This conductor takes the return current of one welding circuit from a water-cooled bus bar down to a collector bar: 17.6 kA thermal, 9 V DC. There is no water for the link itself. Two per machine, 40 a year.

Datum: the middle of the collector's screw row. The collector is 80 mm high, centred at height 0, and offers its rear face. The bus bar is 30 mm high, centred at height 475, and offers its front face, 15 mm further back. Both have four M10 threads, at 25 and 75 mm either side of the datum.

At the collector, a screw washer begins 93 mm outward of the datum and an earth stud 172 mm inward. Touch neither.

With no water, section is the main way to keep the link cool. The two faces are 15 mm apart, so a flat 15 mm bar fills the step with no bend. Width is what I can choose.

I take copper flat 250 wide, set off-centre: 90 mm outward of the screw row and 160 inward. That clears the washer by about 3 mm and the stud by 12. The density is 17,600 / 3,750 = 4.7 A/mm². Over 475 mm the loss is about 690 W, part of which flows into the cooled bus bar. The final temperature is to be tested.

The bar is sawn to 530 mm, so it ends flush with the collector's lower edge and the bus bar's top and uses the full height of both laps. Eight 11 mm holes, drilled in a jig, take the M10 screws. The copper stays bare for contact.

CAD program (build123d, mm):

```python
"""Minus link.

x points to the rear, y outward from the bar's middle, z up from the floor. The brief's datum is at x = -7.5, y = 35, z = 350.
"""

from collections import namedtuple
from build123d import *

Section = namedtuple("Section", "w h wall corner", defaults=(0, 0))  # lying: wide by high; standing: along x by along y
CLEAR = {3: 3.4, 5: 5.5, 6: 6.6, 8: 9, 10: 11, 12: 13.5, 16: 17.5}  # ISO 273, medium
UP = (0, 0, 1)
AHEAD = (1, 0, 0)
BACK = (-1, 0, 0)
FAR = (0, 1, 0)
LOWER_BEAM, LOWER_BEAM_Z = Section(200, 300, 16, 24), 650
POLE_ZS = {"plus": 250, "minus": 350}
COLLECTOR = Section(30, 80)
LINK = Section(15, 250)
LINK_INSET = 35  # the uncooled minus link reaches inward from its screws, between pole screw and earth stud
LINK_BOLTS = [(y, 0) for y in (-75, -25, 25, 75)]
LOWER_BUS = Section(160, 30)
INSULATION = 10
LOWER_BUS_Z = LOWER_BEAM_Z + LOWER_BEAM.h / 2 + INSULATION + LOWER_BUS.h / 2


def facing(point, way, x=None):
    """The place at a point whose z points that way."""
    return Plane(point, x_dir=x or (FAR if abs(way[0]) > 0.5 else AHEAD), z_dir=way).location


def plane_across(axis, at):
    """Sketch plane square to an axis; it reads (y, z), (x, z) or (x, y)."""
    return {"X": Plane.YZ.offset(at), "Y": Plane.XZ.offset(-at), "Z": Plane.XY.offset(at)}[axis]


def pull(sketch, axis, span, mode=Mode.ADD):
    extrude(sketch.sketch, amount=span[1] - span[0], dir={"X": AHEAD, "Y": FAR, "Z": UP}[axis], mode=mode)


def bar(section, axis, span, at=(0, 0), mode=Mode.ADD):
    """A length of flat bar or hollow section."""
    with BuildSketch(plane_across(axis, span[0])) as sketch:
        with Locations(at):
            Rectangle(section.w, section.h)
            if section.corner:
                fillet(sketch.vertices(), section.corner)
            if section.wall:
                RectangleRounded(section.w - 2 * section.wall, section.h - 2 * section.wall, section.corner - section.wall, mode=Mode.SUBTRACT)
    pull(sketch, axis, span, mode)


def rounds(points, way, d, length, mode=Mode.ADD):
    with Locations(*[facing(point, way) for point in points]):
        Cylinder(d / 2, length, align=(Align.CENTER, Align.CENTER, Align.MIN), mode=mode)


def holes(points, way, d, depth):
    rounds(points, way, d, depth, Mode.SUBTRACT)


def pattern(centre, offsets):
    return [(centre[0] + u, centre[1] + v) for u, v in offsets]


section = LINK
bolts = pattern((LINK_INSET, 0), LINK_BOLTS)
low = POLE_ZS["minus"]
high = LOWER_BUS_Z
above = LOWER_BUS.h / 2

with BuildPart() as copper:
    bar(section, "Z", (low - COLLECTOR.h / 2, high + above))
    holes([(section.w / 2, y, lap + z) for y, z in bolts for lap in (low, high)], BACK, CLEAR[10], section.w)

result = copper.part
```
